A robot's left shoulder has a drive lying fore and aft that needs covering. Taking the drive's axis and the point where the sideways shoulder axis crosses it as datum, the drive is 80 mm across from 26 mm ahead to 5 mm behind, then 64 mm across to 46 mm behind. It sits in an 80 mm bracket ring from 5 to 17 mm behind, with M3 threads in the rim at 11 mm, 30° either side of straight down; a web up to 49 mm high joins the ring to the torso on the inboard side, and a 4 mm cable comes out of the web's rear face. The arm's own cover turns round this one with an 88 mm bore, and the arm itself starts 30 mm ahead. Only knocks load it, indoors; 100 a year.

The cover is a cup pushed on from behind, since the arm closes off the front. Sintered PA12 gives the closed barrel, its bosses and its side opening in one piece without tooling, and it is then painted.

It is 86 mm outside with a 2.5 mm wall. That leaves 1 mm to the turning arm cover and 0.5 mm to the drive. The front edge stops 29 mm ahead, 1 mm short of the arm, and the rear wall stands 2.5 mm behind the drive. The rear rim is rounded to 7 mm.

The web is in the way of a plain cup. A 53 mm high opening on the inboard side therefore runs out through the front edge, so the cover slides on past the web. It ends 11 mm behind the web, which leaves room for the cable to turn.

Two countersunk M3 screws go in from below, where they are hard to see. Short bosses carry their pull to the ring.

The model, in FreeCAD:

```python
"""Left shoulder cover."""

import math
import FreeCAD as App
import Part
from FreeCAD import Vector

WALL = 2.5
BARREL_R, BARREL_FRONT, BARREL_REAR = 43, -29, 51

# The shoulder's hollow-shaft joint drive. Depths run back from its output face.
DRIVE_D = 80  # over gear and flange
PROUD, RING, SPLINE, BEARING_W, FLANGE = 4, 12, 10, 4, 4
SHIELD_END = PROUD + RING + SPLINE + BEARING_W + 1
SEAT = SHIELD_END + FLANGE

CLEAR = {3: 3.4}
SHOULDER_RING_T = 12
ROLL_OUT = -30
Y = Vector(0, 1, 0)


def polar(r, angle):
    return r * math.cos(math.radians(angle)), r * math.sin(math.radians(angle))


def rod(spot, way, d, length):
    """A cylinder that starts at spot and runs along way."""
    return Part.makeCylinder(d / 2, length, spot, way)


def countersunk(spot, way, m, depth):
    head = Part.makeCone(1.12 * m, m / 2, 0.62 * m, spot, way)
    return rod(spot, way, CLEAR[m], depth).fuse(head)


def barrel_skin(inset=0):
    front = BARREL_FRONT - (1 if inset > 0 else 0)
    rear = BARREL_REAR - inset
    skin = rod(Vector(0, front, 0), Y, 2 * (BARREL_R - inset), rear - front)
    rim = [e for e in skin.Edges if abs(e.CenterOfMass.y - rear) < 0.01]
    return skin.makeFillet(7 - inset, rim)


ROLL_RING = ROLL_OUT + SEAT
BARREL_WAYS = [Vector(u, 0, v) for u, v in (polar(1, -60), polar(1, -120))]


def make_barrel_cover():
    at = Y * (ROLL_RING + SHOULDER_RING_T / 2)
    cover = barrel_skin().cut(barrel_skin(WALL))

    slot_end = ROLL_RING + SHOULDER_RING_T + 11
    slot = Part.makeBox(40, slot_end + 60, 53, Vector(-60, -60, -26.5))
    slot = slot.makeFillet(4, [e for e in slot.Edges if e.BoundBox.XLength > 39])
    cover = cover.cut(slot)

    for way in BARREL_WAYS:
        cover = cover.fuse(rod(at + way * (DRIVE_D / 2), way, 8, 1.5))
        head = at + way * (BARREL_R - 0.3)
        cover = cover.cut(countersunk(head, way * -1, 3, 4))
        cover = cover.cut(rod(head, way, 6.8, 2))
    return cover.removeSplitter()


result = make_barrel_cover()
Part.show(result)
```
